We need a carrier for a screen module and a circuit board inside a robot's base. Take x forward from the base's vertical axis and z up from the table.

The module's back lies at x = 41.5, centred at y = 0, z = 40.4, with four M3 threads on a 36 mm square. A 2 x 15 pin connector in its back, centred at y = 3, takes a plug 5.1 x 38.1 mm. The board's front lies at x = 17.5, on four M3 standoffs at y = ±11.5, z = 11 and 59.5.

Above, a plastic plate has its underside at z = 67, with 2.9 mm screws coming up at (33, ±17). Below, two ribs at y = ±17, slotted from x = 40.1 to 41.7, can hold an edge between z = 4.5 and 7. Fingers press the keys at z = 19 with about 10 N. Volume is 3,000 a year, and we don't want a mould for it.

With no mould allowed, a laser-cut blank with one bend does the job. Galvanised steel needs no further finish indoors, and at 1.2 mm it is thick enough for self-clinching standoffs, which turn the board's fixing into four plain 4.2 mm holes. The upper two lie too close to other cut-outs to be pressed in freely: M3 standoffs ask for about 6 mm from their centre to an edge, and here it is 5.0 mm to the connector's window at y = 11.5, and 4.9 mm to the module's upper screw holes on both sides. So they are pressed in on a fixture with a close-fitting block in the 7 x 40 mm window and pins in those two 3.4 mm holes, so that their edges can't bulge. All four go in after bending, as the upper two would stand in the bending punch's way; the fixture's anvil reaches at most 5 mm above their centres, since the bend begins at 5.1 mm.

The upright is 46 mm wide and runs from z = 5, in the ribs' slots, to z = 67. There it bends back to x = 28 and lies under the plastic plate, held by its two screws through 3.6 mm holes. Being held at both ends matters for the keys: 10 N at z = 19 bends the sheet with about 135 N mm at the module's lower screws, which is about 18 MPa on the 32 x 1.2 mm left between the holes.

A 7 x 40 mm window clears the connector's plug by about 1 mm all round. The module's screws pass through 3.4 mm holes. The bend has a 1.2 mm inside radius, equal to the sheet.

The model, in FreeCAD:

```python
"""Display bracket."""

from math import sqrt

import FreeCAD as App
import Part
from FreeCAD import Vector

BASE_HUB_TOP = 19.5
BASE_H = 85
DISPLAY_T = 17
DISPLAY_X = 58.5
DISPLAY_Z = 40.4
DISPLAY_SCREW_PITCH = 36
STANDOFF_D = 4.2
STANDOFFS = [(y, z) for z in (11, 59.5) for y in (-11.5, 11.5)]
DISPLAY_SOCKET_Y = 3
HUB_TOP_Z = BASE_H - 1.5
J1_SERVO_Z = HUB_TOP_Z - BASE_HUB_TOP
CARRIER_Z = J1_SERVO_Z + 3
CARRIER_EARS = [(x, y) for x in (33, -29) for y in (-17, 17)]
BRACKET_T, BRACKET_W, BRACKET_FOOT_Z, BRACKET_TIP_X = 1.2, 46, 5, 28
BRACKET_WINDOW, BRACKET_WINDOW_R, BRACKET_HOLES = (7, 40), 1, (3.4, 3.6)


def square(pitch):
    return [(x * pitch / 2, y * pitch / 2) for x in (1, -1) for y in (1, -1)]


BRACKET_X = DISPLAY_X - DISPLAY_T

t, x, z = BRACKET_T, BRACKET_X, CARRIER_Z


def point(px, pz):
    return Vector(px, -BRACKET_W / 2, pz)


def bend(r):
    """The quarter arc of radius r about the centre of the bend."""
    cx, cz = x - 2 * t, z - 2 * t
    return Part.Arc(point(cx + r, cz), point(cx + r / sqrt(2), cz + r / sqrt(2)), point(cx, cz + r)).toShape()


profile = Part.Wire([
    Part.makeLine(point(x, BRACKET_FOOT_Z), point(x, z - 2 * t)),
    bend(2 * t),
    Part.makeLine(point(x - 2 * t, z), point(BRACKET_TIP_X, z)),
    Part.makeLine(point(BRACKET_TIP_X, z), point(BRACKET_TIP_X, z - t)),
    Part.makeLine(point(BRACKET_TIP_X, z - t), point(x - 2 * t, z - t)),
    bend(t),
    Part.makeLine(point(x - t, z - 2 * t), point(x - t, BRACKET_FOOT_Z)),
    Part.makeLine(point(x - t, BRACKET_FOOT_Z), point(x, BRACKET_FOOT_Z)),
])
bracket = Part.Face(profile).extrude(Vector(0, BRACKET_W, 0))

width, height = BRACKET_WINDOW
window = Part.makeBox(t, width, height, Vector(x - t, DISPLAY_SOCKET_Y - width / 2, DISPLAY_Z - height / 2))
window = window.makeFillet(BRACKET_WINDOW_R, [e for e in window.Edges if e.BoundBox.XLength > t / 2])

cuts = [window]
for dy, dz in square(DISPLAY_SCREW_PITCH):
    cuts.append(Part.makeCylinder(BRACKET_HOLES[0] / 2, t, Vector(x - t, dy, DISPLAY_Z + dz), Vector(1, 0, 0)))
for sy, sz in STANDOFFS:  # pressed in after bending, with the window and the module's upper holes filled by the fixture
    cuts.append(Part.makeCylinder(STANDOFF_D / 2, t, Vector(x - t, sy, sz), Vector(1, 0, 0)))
for ex, ey in CARRIER_EARS[:2]:
    cuts.append(Part.makeCylinder(BRACKET_HOLES[1] / 2, t, Vector(ex, ey, z - t)))

result = bracket.cut(cuts)
Part.show(result)
```
